Between a servo's round horn and the foam-board floor of a robot's head, this piece passes on 0.18 N m when a visitor holds the head; one is needed a year, for indoor use. From the neck axis, the horn below is 20 mm across and 1.5 mm thick, with a 1 mm hole 8 mm behind the axis for a pin 4 mm long, and an M2 x 10 screw comes down the axis through a further 1 mm of horn into a servo thread 5 mm deep. The floor above has a 4.5 mm hole on the axis, which lets the screw's head down onto this piece, and an 8 mm wide arc slot at 17.5 mm radius, its round ends centred 85 degrees to each side of straight ahead, which must stay open, and a switch stands 33 mm from the axis.

Foam board cannot take a pin or a screw head, so this piece has to. It is cut from 5 mm ABS sheet and drilled.

The torque puts 180/8 = 22.5 N on the pin. Its blind hole is 2.5 mm deep, the pin's length less the horn's thickness, which gives 22.5/2.5 = 9 MPa on the ABS.

The outline goes round the slot to gain glue area. In front it is a nose of 13.5 mm radius, flush with the slot's inner edge. The slot's round ends reach 2.5 mm behind the axis; clear of them, a wing 38 mm wide runs from 5 to 18 mm back. Its corners stay within 27 mm of the axis, so they pass the switch.

The 2.2 mm centre hole clears the M2 screw. Through 5 mm of pad and 1 mm of horn, 4 mm of thread is left in the servo, twice the screw's diameter.

The part in CadQuery (millimetres):

```python
"""Neck pad. ABS, pinned to the horn and clamped on it by the neck screw; the head floor is glued over its whole face."""

import math
import cadquery as cq

MOUNT_T = 5  # ABS sheet
WIRE_ARC_R = 17.5
WIRE_ARC_W = 8
PAD_R, PAD_W, PAD_FROM, PAD_TO = WIRE_ARC_R - WIRE_ARC_W / 2, 38, 5, 18  # neck pad: a nose flush with the arc, and a wing behind it
HORN_T = 1.5
HORN_HOLE = 1
HORN_HOLE_R = 8
HORN_PIN_L = 4
HORN_SCREW_HOLE = 2.2


def sin(degrees):
    return math.sin(math.radians(degrees))


def cos(degrees):
    return math.cos(math.radians(degrees))


def drilled(d, depth):
    """A blind hole from z = 0 up, ending in the 118 degree point of the drill."""
    return (
        cq.Workplane("XZ")
        .polyline([(0, 0), (d / 2, 0), (d / 2, depth), (0, depth + d / 2 * cos(59) / sin(59))])
        .close()
        .revolve(360, (0, 0), (0, 1))
    )


wing = (
    cq.Workplane("XY")
    .center(0, (PAD_FROM + PAD_TO) / 2)
    .rect(PAD_W, PAD_TO - PAD_FROM)
    .extrude(MOUNT_T)
    .edges("|Z")
    .fillet(3)
)

pad = (
    cq.Workplane("XY")
    .circle(PAD_R)
    .extrude(MOUNT_T)
    .union(wing)
    .faces(">Z")
    .workplane(origin=(0, 0, 0))
    .hole(HORN_SCREW_HOLE)
    .cut(drilled(HORN_HOLE, HORN_PIN_L - HORN_T).translate((0, HORN_HOLE_R, 0)))
)

result = pad
```
